Close the head end of a massage bed's steel cabinet. Heights are from the floor; lengths run back from where the top plate's full width ends; a tongue of it, 280 wide, runs on above the beam.

The top plate is 550 wide with R55 corners, its underside at 499. The floor plate is 546 wide, ends 3 back, with R54 corners. M5 threads face outward on both sides, 273 from the middle, 93 back, at heights 97.5 and 489. The side panels end 119.5 back; they stand from 38 to 498 and their outer faces are 550 apart.

Two things stick out through this end. At the top, a beam 80 wide from 459 to 499 runs 355 further, with a 4 mm lead 53 either side of the middle. At the bottom, a foot's neck 306 wide reaches up to 105; a moulded cover 332 wide and 116 high hides it outside. The beam is already welded when this piece goes on; the foot comes later. The cabinet holds mains gear, so an earth lead with an M4 ring ends on the inside of this piece. Wiped daily. 150 a year.

The cover is one U of 2 mm DC01 sheet with R55 corners, so it lines up with the top plate and shows no corner seam. It is 550 mm wide, flush with the side panels, and stands from 38 to 498 like them. Its legs are 118.5 mm long, which leaves a 1 mm gap to the panels.

The beam is already in place, with the top plate's tongue welded along its top, so a closed hole could not be passed over its end. The upper opening is therefore a notch, open at the top edge, and the cover comes up round the beam from below, then slides along it to the cabinet. It is 130 wide and reaches down to 456, which clears the beam by 3 mm and lets the two leads through. The lower notch is 312 wide and reaches up to 107. The foot's moulded cover overlaps it by about 10 mm a side.

Four 6 mm holes take M5 screws with some play. The sheet is laser cut flat and the two corners are rolled. An M4 x 10 earth stud, which the program leaves out, is then welded to the inside of the end face, at x = 205 in the program and 450 high. It is masked while the cover is powder coated, so that the earth lead's ring meets bare metal.

CAD program (CadQuery, mm):

```python
"""Head end cover."""

import cadquery as cq

SHEET = 2  # all white panels
CAB_HALF = 275
CAB_HEAD = 525
CAB_R = 55
PANEL_LOW, PANEL_TOP, PANEL_GAP = 38, 498, 1
SEAMS = (-408, -85, 406)  # a post stands behind each seam
SEAM_SCREW, SCREW_HIGH = 26, 489  # from the seam, and from the floor
FLOOR_Z, FLOOR_T = 90, 15  # floor plate
FLOOR_TOP, SCREW_LOW = FLOOR_Z + FLOOR_T, FLOOR_Z + FLOOR_T / 2
POST_W = 80
POST_D = 40
NECK_HALF = 168
CLEAR = {2.5: 2.9, 3: 3.4, 4: 4.5, 5: 5.5, 6: 6.6, 8: 9, 10: 11}


def block(half, y0, y1, r):
    """A panel-high block with its two front uprights rounded."""
    return (
        cq.Workplane("XY", origin=(0, y0, PANEL_LOW))
        .box(2 * half, y1 - y0, PANEL_TOP - PANEL_LOW, centered=(True, False, False))
        .edges("|Z and <Y")
        .fillet(r)
    )


def cut_out(z, w, h, r):
    """A rounded rectangle through the front, centred at height z."""
    return (
        cq.Workplane("XZ", origin=(0, 0, z))
        .rect(w, h)
        .extrude(2 * SHEET, both=True)
        .edges("|Y")
        .fillet(r)
    )


leg = CAB_HEAD - SEAMS[-1]
leg_end = leg - PANEL_GAP / 2

neck = cut_out(PANEL_LOW, 2 * NECK_HALF - 24, 2 * (FLOOR_TOP + 2 - PANEL_LOW), 2)
post = cut_out(PANEL_TOP, POST_W + 50, 2 * POST_D + 4, 2)
screws = (
    cq.Workplane("YZ")
    .pushPoints([(leg - SEAM_SCREW, z) for z in (SCREW_LOW, SCREW_HIGH)])
    .circle((CLEAR[5] + 0.5) / 2)
    .extrude(CAB_HALF + 2 * SHEET, both=True)
)

result = (
    block(CAB_HALF, 0, leg_end, CAB_R)
    .cut(block(CAB_HALF - SHEET, SHEET, leg_end + 1, CAB_R - SHEET))
    .cut(neck)
    .cut(post)
    .cut(screws)
)
```
